Detergent solution reaches each brush of a scrubbing deck through a fixed pipe that starts at a hose behind the deck and ends above the brush's open centre.

Datum: the outlet's vertical axis and the top of the 10 mm deck plate.
- The pipe passes down through the deck plate on the axis and is fixed there.
- It passes through an upright plate whose rear face is 385 mm behind the axis, at 70 mm height, and is fixed there too.
- A hose of 16 mm bore is pushed on from behind and held by a clip.
- The rotating brush arm, when tilted, reaches up to 33 mm below the datum.
- A motor of 82 mm diameter stands 80 mm to one side of the pipe's run.
- Flow up to 5 l/min, at no more than 0.14 bar.
- 160 a year, four to a machine.

One bend is enough: straight in from the back, then down. I use 16 mm steel tube with a 2 mm wall, which fits the hose directly and can be brazed into both plates. It is painted with the deck.

The 12 mm bore carries 5 l/min at 0.74 m/s, slow enough for gravity feed. The bend radius is 35 mm, just over two diameters, and leaves 35 mm of straight tube above the deck plate for the joint.

The outlet stands 12 mm below the plate, so drops fall clear of its underside, and it stays 11 mm above the rotating arm at full tilt. The run passes the motor with 80 − 41 − 8 = 31 mm to spare. At the back 30 mm stands out for the hose and clip. The end has no bead, since 0.14 bar pushes the hose off with only about 3 N.

The weak point is rust: paint does not reach the bore, so the 2 mm wall is also the allowance for it.

The part in CadQuery (millimetres):

```python
"""Feed tube. The origin is on the outlet's axis at floor level, 170 mm below the top of the deck plate; x runs to the rear, z up."""

import cadquery as cq

TUBE_WALL = 2
DECK_L = 770
DECK_Z = 160
FEED_D = 16
FEED_Z = 240
FEED_R = 35

# centre line, from the lower end up and round the bend
path = (
    cq.Workplane("XZ")
    .moveTo(0, DECK_Z - 12)
    .lineTo(0, FEED_Z - FEED_R)
    .tangentArcPoint((FEED_R, FEED_Z), relative=False)
    .lineTo(DECK_L / 2 + 30, FEED_Z)
)

result = (
    cq.Workplane("XY", origin=(0, 0, DECK_Z - 12))
    .circle(FEED_D / 2)
    .circle(FEED_D / 2 - TUBE_WALL)
    .sweep(path)
)
```
